A mobile robot's base has a thin sheet cover over its electrics. Between its folded edges the cover needs props, or it drums and dents.

What the prop has to do:
- Stand on a 10 mm chassis plate whose top is 40 mm above the floor, held by an M4 x 20 countersunk screw from below.
- Support the cover's underside at 134.5 mm above the floor.
- Let the cover lift off and slide away without undoing anything here.
- Bear 800 N when a technician kneels on the cover.
- Leave room for cables and units: no more than 20 mm across.

Eight go into each robot, so 800 a year.

At 800 a year and with one screw each, this should be the plainest piece that works: a round post turned from 12 mm 6061 bar.

Its length is 134.5 − 40 = 94.5 mm. The foot has an M4 thread 12 mm deep; the screw reaches 10 mm into it after the chassis plate. The top is flat and has no fastening, so the cover simply rests there, and a 0.5 mm chamfer keeps the edge from scratching the sheet as it slides off.

A load of 800 N on 113 mm² is 7 N/mm². Buckling is far away too: even with a free top, a post of this length holds almost 20 kN. The 12 mm is there to give the thread a good wall and the post a steady foot.

CAD program (OpenSCAD, mm):

```openscad
// Deck post, drawn upright from its foot: z = 0 is the chassis plate's top, 40 mm above the floor.

$fn = 96;
eps = 0.01;

PITCH = 0.7;  // M4

THIN = 1.5;
DECK = 136;
CHASSIS_Z = [30, 40];
DECK_POST_D = 12;
DECK_POST_LENGTH = DECK - THIN - CHASSIS_Z[1];

// Blind tapped hole, with the core drilled two pitches deeper.
module thread(d, pitch, depth) {
    translate([0, 0, -eps]) {
        cylinder(d = d, h = depth + eps);
        cylinder(d = d - pitch, h = depth + 2 * pitch + eps);
    }
}

r = DECK_POST_D / 2;

difference() {
    rotate_extrude()
        polygon([
            [0, 0],
            [r - 0.5, 0],
            [r, 0.5],
            [r, DECK_POST_LENGTH - 0.5],
            [r - 0.5, DECK_POST_LENGTH],
            [0, DECK_POST_LENGTH]
        ]);
    thread(4, PITCH, 12);
}
```
